- The outer arm of a robot is an open aluminium tub. This part ties its two walls together at the nose, so that the tub does not twist.
- Datum: the tool axis at the tub's rim; x points to the tip, y to the left, in mm.
- Rim: a 68 radius round the axis, widening slowly toward the elbow. A cover closes over it.
- M5 threads in the rim: (30, ±51.5), (−38, ±60.5), (−112, −61.5).
- A nut 48 across turns on the tool axis and passes through the rim's plane.
- A gear housing rises through the plane behind x = −35, from y = −30 to 34. Adjusting screws stand out of its front to x = −32, above and below the plane.
- A cylinder 27 across stands in the housing at (−74, −19) and bulges out of its right side to y = −32.5.
- A motor lies across the tub behind x = −127.
- A belt on a large pulley fills the left side behind x = −51.
- Load: about 260 N sideways at the tool, as far as 600 below the rim.
- It goes on after these pieces, from above. 400 a year.

A sideways pull of 260 N, 600 mm below the rim, twists the tub with about 156 N·m, and an open section resists that poorly. A flat plate screwed from wall to wall makes the rims work together. I use steel because it is stiffer than aluminium at the same thickness: 4 mm S235, laser cut.

The outline follows the rim 1.5 mm inside its edge, which leaves room for the cover. A 52 mm hole clears the turning nut by 2 mm.

Behind the nut the plate is cut out round the gear housing, with 4 mm to its front. On its way down it passes the adjusting screws by 1 mm. On the left it ends at x = −47, 4 mm before the belt. On the right there is room as far as the motor, so a leg runs back beside the housing, 2.5 mm clear of the cylinder, to x = −121 and takes the fifth screw. That ties a longer piece of this wall to the nose. The five holes are 5.5 mm.

CAD program (FreeCAD, mm):

```python
"""Nose plate."""

import math
import FreeCAD as App
import Part
from FreeCAD import Vector

OUTER_L = 500  # elbow to tool shaft
TUB_R_TOP = (75, 68)
TOOL = (OUTER_L, 0)
NOSE_PLATE = 4
NOSE_SCREW_R = 59.5
NOSE_SCREW_X = (462, 388)
SPLINE_NUT_D = 48
YOKE_COVER = (72, 50, 4)
LIFT_Y = (-30, 34)
LIFT_FRONT = 461
CLEAR = {3: 3.4, 4: 4.5, 5: 5.5, 6: 6.6, 8: 9}


def polar(r, angle, centre=(0, 0)):
    return centre[0] + r * math.cos(math.radians(angle)), centre[1] + r * math.sin(math.radians(angle))


def both(*points):
    return [(x, side * y) for x, y in points for side in (1, -1)]


def egg(radii, inset, length):
    """The plan of a link: two arcs and their tangents."""
    r0, r1 = [r - inset for r in radii]
    a = math.degrees(math.acos((r0 - r1) / length))
    near = [Vector(*polar(r0, angle), 0) for angle in (a, 180, 360 - a)]
    far = [Vector(*polar(r1, angle, (length, 0)), 0) for angle in (-a, 0, a)]
    edges = [
        Part.Arc(*near).toShape(),
        Part.LineSegment(near[-1], far[0]).toShape(),
        Part.Arc(*far).toShape(),
        Part.LineSegment(far[-1], near[0]).toShape(),
    ]
    return Part.Face(Part.Wire(edges))


NOSE_SCREWS = both(polar(NOSE_SCREW_R, 60, TOOL), (NOSE_SCREW_X[0], NOSE_SCREW_R + 1)) + [(NOSE_SCREW_X[1], -NOSE_SCREW_R - 2)]


def holes(places, d):
    return [Part.makeCylinder(d / 2, NOSE_PLATE + 2, Vector(x, y, -1)) for x, y in places]


def make_nose_plate():
    """Lies on the rim round the spline nut, with a leg beside the lift housing. Drawn from the elbow's axis: the tool axis is at x = 500, the rim at z = 0."""
    (near, far), x, (y0, y1) = NOSE_SCREW_X, LIFT_FRONT + YOKE_COVER[2] + 4, LIFT_Y
    points = [(far - 9, -80), (600, -80), (600, 80), (near - 9, 80), (near - 9, y1 + 3), (x, y1 + 3), (x, y0 - 5), (far - 9, y0 - 5)]
    outline = Part.Face(Part.makePolygon([Vector(px, py, 0) for px, py in points + points[:1]]))
    up = Vector(0, 0, NOSE_PLATE)
    plate = outline.extrude(up).common(egg(TUB_R_TOP, 1.5, OUTER_L).extrude(up))
    corners = [e for e in plate.Edges if abs(e.CenterOfMass.z - NOSE_PLATE / 2) < 0.001 and e.CenterOfMass.x < x + 1]
    plate = plate.makeFillet(3, corners)
    return plate.cut(holes([TOOL], SPLINE_NUT_D + 4) + holes(NOSE_SCREWS, CLEAR[5]))


result = make_nose_plate()
Part.show(result)
```
